In a camera head, a worm tilts the cameras, and its thrust pushes a 608 ball bearing out of its pocket. Something has to hold the bearing in.

- The bearing's outer ring, 22 mm across, lies flush with the face of an aluminium arm. That face is 29 mm wide and reaches 21 mm to one side of the worm's axis and further to the other.
- The arm has two M4 threads, 15.5 mm either side of the axis along its length.
- An M8 lock nut, 15.0 mm across its corners, turns with the worm on the same side and starts at the arm's face.
- Thrust: 320 N at most, when the drive's clutch slips.
- Only the outer ring may be touched.
- The head is closed, but moisture can condense in it.
- Make 120 a year.

A flat plate under two screws does this job: 42 × 29 × 3 mm, laser-cut from S235 and zinc-plated. It stays within the arm's face.

The 18 mm hole settles two things at once. It leaves 2 mm of plate over the rim of the outer ring, and it clears the turning nut by about 1.5 mm.

Beside the hole only 29 − 18 = 11 mm of width is left. Taking the thrust as a point load in the middle, which is worse than the real ring, each screw holds 160 N at 15.5 mm: 2,480 Nmm over 11 × 3² / 6 = 16.5 mm³ gives 150 MPa. That is below the yield of 235 MPa. At 2 mm thick it would be 338 MPa, so 3 mm is right.

CAD program (FreeCAD, mm):

```python
"""Bearing keeper."""

import math

import FreeCAD as App
import Part
from FreeCAD import Vector

Z = Vector(0, 0, 1)
CLEAR = {3: 3.4, 4: 4.5, 5: 5.5, 6: 6.6, 8: 9, 10: 11, 12: 13}


def sin(degrees):
    return math.sin(math.radians(degrees))


def cos(degrees):
    return math.cos(math.radians(degrees))


def circle(radius, count, start=0, z=0):
    return [Vector(radius * cos(start + 360 * k / count), radius * sin(start + 360 * k / count), z) for k in range(count)]


HEAVY_SHEET = 3
KEEPER_SCREWS = circle(15.5, 2)
BEARING_ARM_HALF = 14.5


def pad(width, height, depth, radius):
    box = Part.makeBox(width, height, depth, Vector(-width / 2, -height / 2, 0))
    corners = [e for e in box.Edges if abs(e.CenterOfMass.z - depth / 2) < 1e-6]
    return box.makeFillet(radius, corners)


def holes(shape, diameter, points, along, depth):
    return shape.cut([Part.makeCylinder(diameter / 2, depth, p, along) for p in points])


def make_bearing_keeper():
    """Holds the worm's bearing against its thrust"""
    part = pad(42, 2 * BEARING_ARM_HALF, HEAVY_SHEET, radius=4)
    part = holes(part, 18, [Vector(0, 0, 0)], Z, HEAVY_SHEET)
    part = holes(part, CLEAR[4], KEEPER_SCREWS, Z, HEAVY_SHEET)
    return part


result = make_bearing_keeper()
Part.show(result)
```
